This support carries the lying run of a cable chain beside a horizontal aluminium rail, 30 mm wide, which has an 8 mm slot for M6 nuts along the middle of its underside. The chain is 22 mm wide, its centre lies 67 mm in front of the slot and its underside 46 mm below the rail; it lifts off and lays itself down again as a carriage passes, and must not slide off the front. Chain and cables weigh about 3 N per support, but a hand may lean on it with 50 N. It works in wet air, and 800 are made each year.

One screw under the rail is enough for so light a load, so the piece is a single folded strip: a flange under the rail, a web down, a shelf forward and a lip up.

The shelf lies 46 mm below the rail and the lip stands 14 mm above it. The lip's face is 9 mm in front of the chain, which gives the links room to land. A width of 62 mm carries about three 20 mm links at once.

I use 2.66 mm DC01, laser-cut, folded and powder coated. A hand's 50 N acts at worst on the lip, 90 mm from the screw: 4,500 N·mm across its hole, on 55.4 × 2.66²/6 = 65 mm³, gives 69 MPa, half of the 140 MPa at which the softest DC01 yields. The hole is 6.6 mm, and the slot lets the rest be set anywhere along the rail.

The part in build123d (millimetres):

```python
"""Chain rest. The origin is at its screw, under the rail."""

from math import copysign
from build123d import *

GAUGE_12 = 2.66
CLEARANCE = {3: 3.4, 4: 4.5, 5: 5.5, 6: 6.6, 8: 9}  # ISO 273, medium
CELL = 30
TRACK = 450
RAIL_TOP = 500
RAIL_UNDER = RAIL_TOP - 2 * CELL
SHELF_Z = 394
REST_W = 62
SHELF_Y = -312


def outline(points):
    """A polygon; a third number rounds that corner."""
    with BuildSketch(mode=Mode.PRIVATE) as sketch:
        area = sum(a[0] * b[1] - a[1] * b[0] for a, b in zip(points, [*points[1:], points[0]]))
        Polygon(*[p[:2] for p in points[::1 if area > 0 else -1]], align=None)
        for x, y, radius in (p for p in points if len(p) == 3):
            fillet(sketch.vertices().sort_by_distance((x, y, 0))[0], radius)
    return sketch.sketch


def shifted(a, b, c, by):
    """The corner b of the path a, b, c, moved to the left."""
    u, v = ((Vector(*q[:2]) - Vector(*p[:2])).normalized() for p, q in ((a, b) if a else (b, c), (b, c) if c else (a, b)))
    step = Vector(-u.Y - v.Y, u.X + v.X) * (by / (1 + u.dot(v)))
    return (b[0] + step.X, b[1] + step.Y, *[radius - copysign(by, u.cross(v).Z) for radius in b[2:]])


def beside(path, by):
    """An open path, moved to its left."""
    return [shifted(a, b, c, by) for a, b, c in zip([None, *path], path, [*path[1:], None])]


def folded(path, thickness, radius=None):
    """The section of a folded sheet that lies to the left of the path; the inside radius is one thickness unless given."""
    face = [path[0]]
    for a, b, c in zip(path, path[1:], path[2:]):
        turns_left = (b[0] - a[0]) * (c[1] - b[1]) > (b[1] - a[1]) * (c[0] - b[0])
        face.append((*b, (radius or thickness) + thickness * turns_left))
    face.append(path[-1])
    return outline(face + beside(face, thickness)[::-1])


web, lip, shelf = -CELL / 2 - 3, SHELF_Y + TRACK / 2, SHELF_Z - RAIL_UNDER
with BuildPart() as rest:
    with BuildSketch(Plane.YZ):
        add(folded([(12, 0), (web, 0), (web, shelf), (lip, shelf), (lip, shelf + 14)], GAUGE_12))
    extrude(amount=REST_W / 2, both=True)
    Hole(CLEARANCE[6] / 2)

result = rest.part
```
